Under hard braking a film-wrapped battery slides on a drone's anodised top plate. Something between them must hold it. Datum: the plate's centre, x aft, y right, mm.

- The battery weighs 66 g and presses down with up to 3.2 N.
- Straps come down at x -20.5 and x 15.5; stay between them.
- The plate's edges lie at y ±22.9.
- Screw heads must stay free for a key, and the battery mustn't rest on them. At (0, ±18) are round seats 4 across, whose heads stand 0.5 high. At (-18, 0) is a head 3.6 across and 1.1 high.
- It stays on the plate when the battery is changed.
- Dry use, 0 to 40 °C; 6,000 a year.

Grip and a little height are all that is needed, so a flat piece of rubber does the job. I take EPDM sheet with an adhesive back and cut outline and slots in one stroke of a steel-rule die.

At 2 mm thick, the pad holds the battery 0.9 above the tallest screw head. It runs from x -18.5 to 14.3, clear of the straps by 2.0 and 1.2, and to y ±21.5, 1.4 inside the plate's edges. That spreads the support nearly over the whole seat.

The outline steps round the screws: a notch on each side passes the seats at y ±18, and a wide V at the front frees the third head. Six slots, 2.3 wide with ribs of 2.7 between them, take out about 0.4 g. All corners are rounded, which suits a bent steel rule.

CAD program (CadQuery, mm):

```python
"""Battery pad."""

import math
import cadquery as cq

PAD_T = 2
PAD = [(-8.6, 0, 2), (-18.5, 12.5, 3), (-18.5, 21.9, 1.8), (-9.7, 20.2, 1.5), (-5.9, 15.9, 1), (4, 15.9, 1), (7.6, 20.2, 1.5), (14.3, 21.9, 1.8), (14.3, 15, 2), (9.5, 9.2, 1.5), (14.3, 3, 2)]
PAD_SLOTS, PAD_SLOT_W, PAD_SLOT_PITCH, PAD_SLOT_LEAN = [(-4.6, 11.3), (-8.4, 3.2), (-12.3, -4.7)], 2.3, 5, 0.6


def outline(corners):
    """A closed wire through corners (x, y, radius)."""
    points, arcs = [cq.Vector(x, y) for x, y, _ in corners], []
    for k, (_, _, radius) in enumerate(corners):
        here = points[k]
        back, on = (points[k - 1] - here).normalized(), (points[(k + 1) % len(points)] - here).normalized()
        half = math.acos(max(-1, min(1, back.dot(on)))) / 2
        reach = radius / math.tan(half)
        middle = here + (back + on).normalized() * (radius / math.sin(half) - radius)
        arcs.append((here + back * reach, middle, here + on * reach))
    last = arcs[-1][2]
    wire = cq.Workplane("XY").moveTo(last.x, last.y)
    for start, middle, end in arcs:
        wire = wire.lineTo(start.x, start.y).threePointArc((middle.x, middle.y), (end.x, end.y))
    return wire.close()


def flipped(corners):
    """The same corners on the other side of the centre line."""
    return [(x, -y, *rest) for x, y, *rest in reversed(corners)]


def both_sides(corners):
    return corners + [c for c in flipped(corners) if c[1]]


def pad_slots():
    slots = []
    for k, (x0, x1) in enumerate(PAD_SLOTS):
        near, far = ((k + 0.5) * PAD_SLOT_PITCH + s * PAD_SLOT_W / 2 for s in (-1, 1))
        slots.append([(x0 + PAD_SLOT_LEAN, near, 0.8), (x1 + PAD_SLOT_LEAN, near, 0.8), (x1 - PAD_SLOT_LEAN, far, 0.8), (x0 - PAD_SLOT_LEAN, far, 0.8)])
    return slots + [flipped(slot) for slot in slots]


pad = outline(both_sides(PAD)).extrude(PAD_T)
for slot in pad_slots():
    pad = pad.cut(outline(slot).extrude(PAD_T))

result = pad
```
